This plate closes the top of a drone's hull, carries 28 kg of batteries through 5 g landings, and takes a 6 kN in-plane push from each of four arm blocks; 100 are needed a year. From the hull's centre (nose at −y), each block has M6 threads 192 and 258 mm out along its diagonal, 18 mm either side; a central battery post takes an M6 screw, 14 × 28 mm sockets pass at (±203, ±70), wall tabs 20 × 2 mm stand at −95, 0 and 95 on each side, 229 mm out, and the cover's seal is an octagon 462 mm across its sides and 553 mm across its corner faces. Electronics at (0, ±138) and (±118, 0) must be reached from above, and the cover's two 46 mm hinges, with M3 screws at x = ±95 and ±125, y = −237, pivot 5 mm above the plate and must stop where their leaves slope 18.5° down and outward.

The arms decide the material. The plate is one flange of the hull, so I use 3 mm 7075-T6, laser-cut flat with every hole in one setting.

Four openings of 110 × 76 mm give access to the electronics. Between two of them a strip about 56 mm wide remains on each diagonal, where the arm's push runs: 6,000 / (56 × 3) = 36 MPa. Larger openings would eat into that strip.

That stress is low, but a thin plate under a push buckles first. A strip 56 mm wide all the way between opposite blocks, 384 mm from screw to screw and clamped at both ends, would do so at 4π² × 71,700 × (56 × 3³ / 12) / 384² = 2.4 kN. The real plate is wider on either side of the strip and its rim shares the push, so it holds more, but I have no sum that shows 6 kN. Before the batch is cut, one hull must be loaded to 6 kN a block; if the plate bows, it must be 5 mm thick, which takes the same strip to 11 kN.

The outline is an octagon 466 mm across, which leaves 2 mm outside the seal. The socket holes have 1 mm of play all round, so the plate lifts off over sockets that stay in place. Wall slots have 0.5 mm of play in each direction.

At the front, two ears 48 mm wide reach out to y = −252. There the open hinge leaves come to rest on their edges, so the plate itself is the cover's stop.

CAD program (CadQuery, mm):

```python
"""Deck."""

import math
import cadquery as cq

ARM_ANGLES = (225, 315, 45, 135)  # two toward the nose, two toward the tail
CLEAR = {3: 3.4, 4: 4.5, 5: 5.5, 6: 6.6}
HULL = 230
FACE = 160
PLATE_T = 3
PANEL_T = 2
LEDGE = 3
TAB_XS = (-95, 0, 95)
TAB_W = 20
TAB_PLAY = 0.5
BLOCK_X = 180
BLOCK_HOLES = [(x, y) for x in (12, 78) for y in (-18, 18)]
COVER_DRAFT = 1.5
HINGE_XS = (-110, 110)
HINGE_W = 46
HINGE_SCREW_X = 15
HINGE_AXIS_Y = -237
HINGE_AXIS_Z = 5
COVER_OPEN = 110
SOCKETS = [(x, y) for x in (-203, 203) for y in (-70, 70)]
SOCKET = (14, 28)
SOCKET_PLAY = 2
HATCH, HATCH_X, HATCH_Y = (110, 76, 8), 118, 138  # openings over the electronics


def tan(degrees):
    return math.tan(math.radians(degrees))


def octagon(half, face):
    return [(half, -face), (half, face), (face, half), (-face, half), (-half, face), (-half, -face), (-face, -half), (face, -half)]


ARMS = [cq.Location((0, 0, 0), (0, 0, 1), angle) for angle in ARM_ANGLES]
BLOCK_SCREWS = [(arm * cq.Location((BLOCK_X + x, y, 0))).toTuple()[0][:2] for arm in ARMS for x, y in BLOCK_HOLES]
HINGE_SCREWS = [(x + dx, HINGE_AXIS_Y) for x in HINGE_XS for dx in (-HINGE_SCREW_X, HINGE_SCREW_X)]


def openings(points, width, height, radius):
    return cq.Workplane("XY").pushPoints(points).rect(width, height).extrude(PLATE_T).edges("|Z").fillet(radius)


edge = HINGE_AXIS_Y - HINGE_AXIS_Z / tan(COVER_OPEN - COVER_DRAFT - 90)  # the open cover's hinge leaves lie on the ears' edges
ears = (
    cq.Workplane("XY")
    .pushPoints([(x, (edge - HULL) / 2) for x in HINGE_XS])
    .rect(HINGE_W + 2, -HULL - edge)
    .extrude(PLATE_T)
)

slot_y = HULL - PANEL_T / 2
slot_l, slot_w = TAB_W + TAB_PLAY, PANEL_T + TAB_PLAY

result = (
    cq.Workplane("XY")
    .polyline(octagon(HULL + LEDGE, FACE + LEDGE * tan(22.5)))
    .close()
    .extrude(PLATE_T)
    .union(ears)
    .edges("|Z")
    .fillet(2)
    # panel tab slots
    .pushPoints([(x, y) for x in TAB_XS for y in (-slot_y, slot_y)])
    .rect(slot_l, slot_w)
    .cutBlind(PLATE_T)
    .pushPoints([(x, y) for x in (-slot_y, slot_y) for y in TAB_XS])
    .rect(slot_w, slot_l)
    .cutBlind(PLATE_T)
    # screw holes
    .pushPoints(BLOCK_SCREWS + [(0, 0)])
    .circle(CLEAR[6] / 2)
    .cutBlind(PLATE_T)
    .pushPoints(HINGE_SCREWS)
    .circle(CLEAR[3] / 2)
    .cutBlind(PLATE_T)
    # sockets and hatches
    .cut(openings(SOCKETS, SOCKET[0] + SOCKET_PLAY, SOCKET[1] + SOCKET_PLAY, 3))
    .cut(openings([(0, -HATCH_Y), (0, HATCH_Y)], HATCH[0], HATCH[1], HATCH[2]))
    .cut(openings([(-HATCH_X, 0), (HATCH_X, 0)], HATCH[1], HATCH[0], HATCH[2]))
)
```
